This part joins a mower's blade disc to its motor shaft. The shaft steps from 10 to 8 mm, and that shoulder is the datum; depths run downward from it.

1. The 8 mm end is 16 mm long, with a flat 3.5 mm from the axis. An M4 screw in its end, with a 12 mm washer, pulls the part against the shoulder.
2. The plastic disc is 3 mm thick, and its top face lies at 14 mm. It has a 16.4 mm bore and three 4.4 mm holes on a 30 mm circle. M4 x 8 screws come from below.
3. Fixed screw heads on a 38 mm circle hang down to 2.6 mm.
4. It turns at 2,800 rpm with up to 0.35 N m. The disc must run true and stay square.
5. The place is wet, and 50,000 are needed a year.

The disc is plastic and the shaft small, so metal should carry the clamping force and the drive flat. A380 die casting gives the shape cheaply at this volume and needs only holes and bore to be finished.

The hub is 17 mm long, 1 mm longer than the shaft's end. The washer thus presses on the hub, and the shoulder takes the force. The bore is broached to the shaft's D shape. At 0.35 N m the edge of the flat sees 3 x 350 / (1.94² x 16) = 17 MPa, which is low for the alloy.

A flange 42 mm across and 5 mm thick sits on the disc and keeps it square. Its three tapped holes give the M4 screws 5 mm of thread. Below it a spigot of about 16 mm enters the disc's bore and centres it.

Above the flange only a slim boss, about 18 mm across, rises to the shoulder, so the hub turns clear of the fixed screw heads.

CAD program (OpenSCAD, mm):

```openscad
// Disc hub. z points up, and the shaft's shoulder lies at z = 25.

$fn = 192;
eps = 0.01;

WALL = 3;
DISC_SEAT = 8;
HUB_BOLT_R = 15;
HUB_TOP = 25;

// Places evenly spaced on a circle.
function ring(radius, count, start = 0) =
    [for (k = [0 : count - 1]) let (a = start + 360 * k / count) radius * [cos(a), sin(a)]];

HUB_SCREWS = ring(HUB_BOLT_R, 3, 60);

SHAFT_FLAT = 3.5;  // from the middle of the blade motor's 8 mm shaft end; the hub is drawn against the shoulder of its 10 mm shaft
cast = false;

face = DISC_SEAT + WALL;

// The arc of this radius that rounds the corner b between its neighbours a and c.
function arc(a, b, c, radius, steps = 16) =
    let (
        p = (a - b) / norm(a - b),
        q = (c - b) / norm(c - b),
        half = acos(p * q) / 2,
        centre = b + (p + q) / norm(p + q) * radius / sin(half),
        first = b + p * radius / tan(half) - centre,
        start = atan2(first.y, first.x),
        sweep = -sign(cross(p, q)) * (180 - 2 * half)
    )
    [for (k = [0 : steps]) let (t = start + sweep * k / steps) centre + radius * [cos(t), sin(t)]];

function flat_point(corner) = [corner[0], corner[1]];

// A closed outline through corners [u, v], or [u, v, radius] where they are rounded.
module outline(corners) {
    n = len(corners);
    polygon([
        for (i = [0 : n - 1])
            let (b = flat_point(corners[i]))
            each len(corners[i]) == 3
                ? arc(flat_point(corners[(i + n - 1) % n]), b, flat_point(corners[(i + 1) % n]), corners[i][2])
                : [b]
    ]);
}

// Holes that have this diameter at their floor and widen toward their mouth by the draft.
module holes(spots, mouth, floor, diameter, draft = 0) {
    depth = abs(floor - mouth);
    for (spot = spots)
        translate([spot.x, spot.y, mouth])
            mirror([0, 0, floor < mouth ? 1 : 0])
                translate([0, 0, -eps])
                    cylinder(h = depth + 2 * eps, d1 = diameter + 2 * depth * tan(draft), d2 = diameter);
}

// A round section with a flat at this distance from its middle.
module flatted(diameter, flat) {
    intersection() {
        circle(d = diameter);
        translate([flat - 2 * diameter, -diameter])
            square(2 * diameter);
    }
}

module hub() {
    difference() {
        rotate_extrude()
            outline([
                [0, DISC_SEAT],
                [7.9, DISC_SEAT],
                [8.1, face],
                [21, face],
                [20.8, face + 5, 1],
                [9, face + 5, 1.5],
                [8.6, HUB_TOP, 0.6],
                [0, HUB_TOP]
            ]);
        if (cast) {
            holes([[0, 0]], HUB_TOP, DISC_SEAT, 5, 1.5);
        } else {
            translate([0, 0, DISC_SEAT - eps])
                linear_extrude(HUB_TOP - DISC_SEAT + 2 * eps)
                    flatted(8, SHAFT_FLAT);
            holes(HUB_SCREWS, face, face + 5, 4);
        }
    }
}

hub();
```
